Soft bags of reagent, 4 kg in all, hang above a chemical analyser on a seabed lander and need a shield from cables, hands and currents. All heights count from the analyser's shoulder, which is 188 mm across; above it rises a spigot, 181 mm across and 40 mm high, with two M6 threads at 20 mm, 60 degrees apart. A clamp with a 188 mm bore grips the shield from 148 to 188 mm, and it passes a 192 mm hole in a deck whose top is at 680 mm. The bags hang from a 6 mm rod across the axis at 798 mm, need 133 mm of width, and pull with 80 N at 2 g. Everything is flooded. Two a year are needed.

Clamp, shoulder and deck all ask for a round tube of 188 mm, so the shield is a PVC pipe. It doesn't corrode, and withstands spilled reagent. Stock pipe comes in 180 and 200 mm but not in 188, so this one is formed hot from 3 mm sheet, 581 mm wide before bending, and welded along one seam. The seam is dressed flush inside and out, for the spigot and the clamp, and kept clear of the holes. Flooded and open at the top, it never sees the sea's pressure.

A 3 mm wall leaves a bore of 182 mm. That slips over the spigot with half a millimetre all round, stands on the shoulder, and gives the bags 24 mm on each side. The rod loads the wall with 40 N at each end, about 2 MPa under a 6 mm rod.

The pipe is 818 mm long, so 20 mm of it stand above the rod and keep its holes clear of the edge. The bags pull down, into the long wall below. It ends 138 mm above the deck, where the bags can be reached and changed by hand. Four holes are 6.6 mm: two opposite each other for the rod, and two at the foot for the screws into the spigot.

A fifth hole, of 8 mm, is the drain. The analyser closes the pipe's foot, so without a drain about 16 litres of water stay round the bags when the lander is lifted out of the sea, with any spilled reagent in them, and can only seep out round the spigot. The hole goes through the wall at 45 mm, which puts its lower edge 1 mm above the spigot, and empties the pipe in about five minutes. Only the last millimetre of water, some 26 ml, is left to seep.

The model, in build123d:

```python
"""Reagent guard, lying along x: its foot, which stands on the analyser's shoulder, is at x = 0, and x is the height above it."""

import math
from collections import namedtuple
from build123d import *

Bar = namedtuple("Bar", "w h wall length mitres holes", defaults=((0, 0), ()))  # a sawn tube along x; round if h is None, solid if wall is w / 2
Bore = namedtuple("Bore", "at way d depth thread sink reamed", defaults=(0, 0, False))  # tapped for the length `thread`, countersunk to `sink`
Station = namedtuple("Station", "d radius angle")  # an upright instrument's diameter, and its place on the lander
X = Vector(1, 0, 0)
Z = Vector(0, 0, 1)
SIDES = (1, -1)


def sin(angle):
    return math.sin(math.radians(angle))


def cos(angle):
    return math.cos(math.radians(angle))


def tan(angle):
    return math.tan(math.radians(angle))


def polar(radius, angle, z=0):
    return Vector(radius * cos(angle), radius * sin(angle), z)


def facing(point, way):
    """A place whose z axis points along way."""
    return Location(Plane(point, z_dir=way))


PORT = 11.11
TAP_DRILL = {2: 1.6, 3: 2.5, 4: 3.3, 5: 4.2, 6: 5, 8: 6.8, 10: 8.5, 12: 10.2, 20: 17.5, PORT: 9.9}
CLEAR = {3: 3.4, 5: 5.5, 6: 6.6, 8: 9, 10: 11}
BAR_CORNER = 3  # the largest corner radius of square tube and bar
FOAM_TOP = 1510  # over the seabed
BATTERY_NECK = 188
GUARD_AT = Station(BATTERY_NECK, 228, 292)
ANALYSER_Z = 640
HANGER_DROP = 20
ANALYSER_SHOULDER = 300
GUARD_TOP = FOAM_TOP + 248
GUARD_L = GUARD_TOP - ANALYSER_Z - ANALYSER_SHOULDER
GUARD_SCREW_Z, GUARD_SCREWS = 20, [polar(1, s * 30) for s in SIDES]
GUARD_DRAIN_Z, GUARD_DRAIN_D = 45, 8  # just above the analyser's spigot, which closes the foot
GUARD = Bar(GUARD_AT.d, None, 3, GUARD_L, holes=[Bore(X * x + way * GUARD_AT.d / 2, -way, CLEAR[6], 5) for x, way in
                                                [*[(GUARD_L - HANGER_DROP, Z * s) for s in SIDES], *[(GUARD_SCREW_Z, Vector(0, p.Y, p.X)) for p in GUARD_SCREWS]]]
            + [Bore(X * GUARD_DRAIN_Z + Z * GUARD_AT.d / 2, -Z, GUARD_DRAIN_D, 5)])


def spin(profile, mode=Mode.ADD):
    """Revolves an outline of (radius, z) about z."""
    with BuildSketch(Plane.XZ) as section:
        Polygon(*profile, align=None)
    revolve(section.sketch, Axis.Z, mode=mode)


def drill(holes):
    """Drills, reams, taps and countersinks."""
    tools = []
    for hole in holes:
        r, core = hole.d / 2, (TAP_DRILL[hole.d] if hole.thread else hole.d) / 2
        mouth = [(hole.sink / 2, 0), (r, hole.sink / 2 - r)] if hole.sink else [(r, 0)]
        thread = [(r, hole.thread), (core, hole.thread)] if hole.thread else []
        with BuildPart(mode=Mode.PRIVATE) as tool:
            spin([(0, -0.5), (mouth[0][0], -0.5), *mouth, *thread, (core, hole.depth), (0, hole.depth + core / tan(59))])
        tools.append(facing(hole.at, hole.way) * tool.part)
    if tools:
        add(tools, mode=Mode.SUBTRACT)


bar = GUARD

with BuildPart() as part:
    with BuildSketch(Plane.YZ.offset(-bar.w)):
        if bar.h:
            RectangleRounded(bar.w, bar.h, min(bar.wall / 2, BAR_CORNER))
            if bar.wall < bar.w / 2:
                Rectangle(bar.w - 2 * bar.wall, bar.h - 2 * bar.wall, mode=Mode.SUBTRACT)
        else:
            Circle(bar.w / 2)
            if bar.wall < bar.w / 2:
                Circle(bar.w / 2 - bar.wall, mode=Mode.SUBTRACT)
    extrude(amount=bar.length + 2 * bar.w)
    split(bisect_by=Plane((0, 0, 0), z_dir=polar(1, -bar.mitres[0])), keep=Keep.TOP)
    split(bisect_by=Plane((bar.length, 0, 0), z_dir=polar(1, -bar.mitres[1])), keep=Keep.BOTTOM)
    drill(bar.holes)

result = part.part
```
